Joins a levelling rod's bearing to the plate beside it, in a robot arm. It sticks out from the plate on one side only.

The stack, measured from the bearing's free face: bearing inner ring, 25 mm bore, 0 to 20; loose spacer, 20 to 26; plate with a 25 mm hole, 26 to 46. Behind the plate is a round recess, 34 mm across, that takes a 32 mm end washer with a countersunk M8 screw. The whole stack must be clamped tight, so that only the bearing moves. A link sweeps past 9 mm in front of the bearing's free face.

The rod brings 16 kN at the bearing's middle, in either direction. It's pushed in by hand, and comes out for service. 600 a year.

The rod pulls 16 mm away from the plate's face, so bending decides: 16,000 x 16 = 256 N m. There the pin is 24.96 mm thick with an M8 hole in it, which gives about 170 MPa. That's well within 42CrMo4, and leaves room for shocks.

It's turned and ground. The shank is 0.04 under 25, to slide in by hand. A head, 32 mm across and only 4 thick, bears on the inner ring and stays 5 mm clear of the passing link.

The shank is 45.5 long in a stack of 46. The end washer therefore presses on the plate and not on the pin's end, and its screw clamps ring, spacer and plate together. The M8 thread is 22 deep. A 1 mm chamfer leads the pin through the three pieces.

The part in FreeCAD (millimetres):

```python
"""Rod pin."""

import FreeCAD as App
import Part
from FreeCAD import Vector

PITCH = {3: 0.5, 4: 0.7, 5: 0.8, 6: 1, 8: 1.25, 10: 1.5, 12: 1.75, 16: 2}  # ISO 261 coarse
SLIP = 0.04  # off a shaft or spigot that is pushed in by hand

RAIL_SEAT = 2
GUIDE_H = 55
CARRIAGE_T, BLOCK_SEAT, SHIM = 25, 7, 3
PLATE = 20
SIDE_Y = 204
WING_Y = SIDE_Y + RAIL_SEAT - GUIDE_H - SHIM + BLOCK_SEAT
WING_IN = WING_Y - CARRIAGE_T
PIN_GAP = 0.5
ROD_Y = 114
ROD_BEARING = (25, 42, 20)
ROD_PIN_HEAD = 32
ROD_END = WING_IN + PLATE


def chamfered(shape, z, size):
    """Chamfer the edges that lie at height z."""
    return shape.makeChamfer(size, [e for e in shape.Edges if abs(e.CenterOfMass.z - z) < 1e-4])


def drilled(shape, place, d, depth):
    return shape.cut(Part.makeCylinder(d / 2, depth, place - Vector(0, 0, depth)))


def tapped(shape, place, size, depth):
    shape = drilled(shape, place, size, depth)
    return drilled(shape, place, size - PITCH[size], depth + 3 * PITCH[size])


ROD_IN = ROD_Y - ROD_BEARING[2] / 2
grip = ROD_END - ROD_IN

r, length = (ROD_BEARING[0] - SLIP) / 2, grip - PIN_GAP
head = chamfered(Part.makeCylinder(ROD_PIN_HEAD / 2, 4, Vector(0, 0, -4)), -4, 0.5)
shank = chamfered(Part.makeCylinder(r, length), length, 1)
pin = head.fuse(shank).removeSplitter()
pin = tapped(pin, Vector(0, 0, length), 8, 22)

result = pin
Part.show(result)
```
